- Keeps a trumpet's third slide from falling off: it lets the slide move 30 mm, then stops it.
- Datum: the rear face of a post on the moving slide. The post is 6 mm thick, with an M3 x 0.5 thread right through, parallel to the slide.
- Behind it a fixed eye, 6 mm thick, has a 4.4 mm hole on the same axis. With the slide home, the eye's far face is 7.25 mm from the datum.
- An O-ring, 3.8 mm inside with a 1.5 mm cord, must cushion the stop.
- The fixed slide tube runs alongside, its surface 5.25 mm from the screw's axis.
- A tug of 50 N at the stop; saliva and sweat.
- Comes out with a screwdriver, to clean the slide.
- 20,000 a year.

The screw moves with the post and slides through the eye, so its plain shank sets the travel: 7.25 + 30 + 1.5 mm for the O-ring = 38.75 mm.

The shank is 4 mm thick, free in the 4.4 mm eye, and grips the O-ring so that it stays under the head. The head is 7 mm across, enough to back the ring, and clears the tube beside it by 1.75 mm. A slot 0.8 mm wide and 1 mm deep takes a screwdriver.

The shank's shoulder seats on the post, so the length does not depend on how far the thread is turned in. The M3 thread is 5.5 mm long and stays within the post. A tug of 50 N puts 11 MPa in its 2.4 mm relief.

Stainless 304 needs no plating on a rubbing shank. The screw is cold-headed; the head takes about three diameters of wire, so it needs more than one blow.

The model, in CadQuery:

```python
"""Stop screw."""

import cadquery as cq

SLIDE_RING_L = 2.5
THIRD_PART_X = 98.5
THIRD_TRAVEL = 30
STOP_EYE_X, STOP_POST_X = THIRD_PART_X - SLIDE_RING_L / 2, 104.5
STOP_D, STOP_HEAD, STOP_SLOT, STOP_THREAD, STOP_PITCH, STOP_THREAD_L = 4, (7, 4), (0.8, 1), 3, 0.5, 5.5
BUFFER_CORD = 1.5
STOP_L = STOP_POST_X - STOP_EYE_X + THIRD_TRAVEL + BUFFER_CORD
THREAD_DEPTH = 1.25


def rod(d, z0, z1):
    """A cylinder on the z axis."""
    return cq.Workplane("XY", origin=(0, 0, z0)).circle(d / 2).extrude(z1 - z0)


def relief(d, z0, z1):
    """The undercut at the end of an outside thread, down to diameter d."""
    return cq.Workplane("XY", origin=(0, 0, z0)).circle(d).circle(d / 2).extrude(z1 - z0)


thread = STOP_THREAD
pitch = STOP_PITCH
thread_l = STOP_THREAD_L
d = STOP_D
length = STOP_L
head = STOP_HEAD
slot = STOP_SLOT

screw = (
    rod(d, 0, length)
    .union(rod(head[0], length, length + head[1]).faces(">Z").edges().fillet(0.5))
    .union(rod(thread, -thread_l, 0))
    .cut(relief(thread - THREAD_DEPTH * pitch, -pitch, 0))
    .cut(cq.Workplane("XY", origin=(0, 0, length + head[1])).box(2 * head[0], slot[0], 2 * slot[1]))
)

result = screw
```
